Pressing this piece sideways frees a plug-in unit from its bay. It sits on a spring-steel leaf 0.6 mm thick, whose tongue, 6.4 mm high, runs from 17 mm in front of the unit's face to 6 mm behind it, then widens to 11.6 mm. The tongue has a 2.7 mm hole 13 mm in front of the face, and the leaf's catch begins 13 mm behind the face. The leaf turns 5° about a root 44 mm behind the face, in a slot 9.8 mm high whose far side is 5.5 mm from the leaf's plane and acts as its stop. A handle is 11 mm away on that side. A careless thumb may press with 30 N. The plastic must be V-0; 70,000 a year.

The 30 N case decides the shape. Against the stop, the bare tongue would see 30 x 15 / 0.384 = 1,170 MPa and stay bent. So the plastic does not end at the tab: a stem 3 mm thick and 8.8 high runs back along the tongue to 11 mm behind the face. Alone, its section would see only 30 x 15 / 13.2 = 34 MPa.

The stem is 1.2 mm thick on each face of the steel. At 5° the leaf moves 3.85 mm at the face, and the stem comes within 0.2 mm of the slot's side.

The tab is 16 x 14 and 4.4 mm thick with rounded edges, and clears the handle at full travel. I mould it over the leaf in PC-ABS V0, parted in the leaf's plane. Plastic fills the tongue's hole and locks the tab on.

The model, in OpenSCAD:

```openscad
// Thumb tab.

$fn = 96;

LEAF_T = 0.6;
LEAF_W = 12;
LEAF_R = 2.4;
LEAF_Y = [-17, 62];
TONGUE_H = 6.4;
SHOULDER_Y = 6;
LEAF_X = LEAF_R + LEAF_T / 2;  // from the unit's left face
CATCH_Y = [13, 15, 24];  // shoulder, crest and foot of the ramp
THUMB_Y = [-23, -7];
THUMB_H = 14;
THUMB_T = 4.4;
STEM_T = 3;
STEM_H = 8.8;
STEM_END = CATCH_Y[0] - 2;  // the stem stiffens the tongue where it meets its stop

CORNER_R = 2;
RIM_R = 0.8;
eps = 0.01;

// A box between two y limits, centred on the leaf.
module block(y, thickness, height) {
    translate([LEAF_X - thickness / 2, y[0], -height / 2])
        cube([thickness, y[1] - y[0], height]);
}

module latch() {
    difference() {
        union() {
            block(LEAF_Y, LEAF_T, TONGUE_H);
            block([SHOULDER_Y, LEAF_Y[1]], LEAF_T, LEAF_W - 0.4);
        }
        translate([LEAF_X, LEAF_Y[0] + 4, 0])
            rotate([0, 90, 0])
                cylinder(d = 2.7, h = 2 * LEAF_T, center = true);
    }
}

// The thumb plate, with round corners and a round rim on both faces.
module thumb_plate() {
    hull()
        for (x = [-1, 1] * (THUMB_T / 2 - RIM_R),
             y = [THUMB_Y[0] + CORNER_R, THUMB_Y[1] - CORNER_R],
             z = [-1, 1] * (THUMB_H / 2 - CORNER_R))
            translate([LEAF_X + x, y, z])
                rotate([0, 90, 0])
                    rotate_extrude()
                        translate([CORNER_R - RIM_R, 0])
                            circle(r = RIM_R);
}

// The stem is wider than the flat of the plate's edge, so only its core
// reaches into the plate.
module stem() {
    block([THUMB_Y[1], STEM_END], STEM_T, STEM_H);
    block([THUMB_Y[1] - eps, THUMB_Y[1] + eps], THUMB_T - 2 * RIM_R, STEM_H);
}

module thumb_tab() {
    difference() {
        union() {
            thumb_plate();
            stem();
        }
        latch();
    }
}

thumb_tab();
```
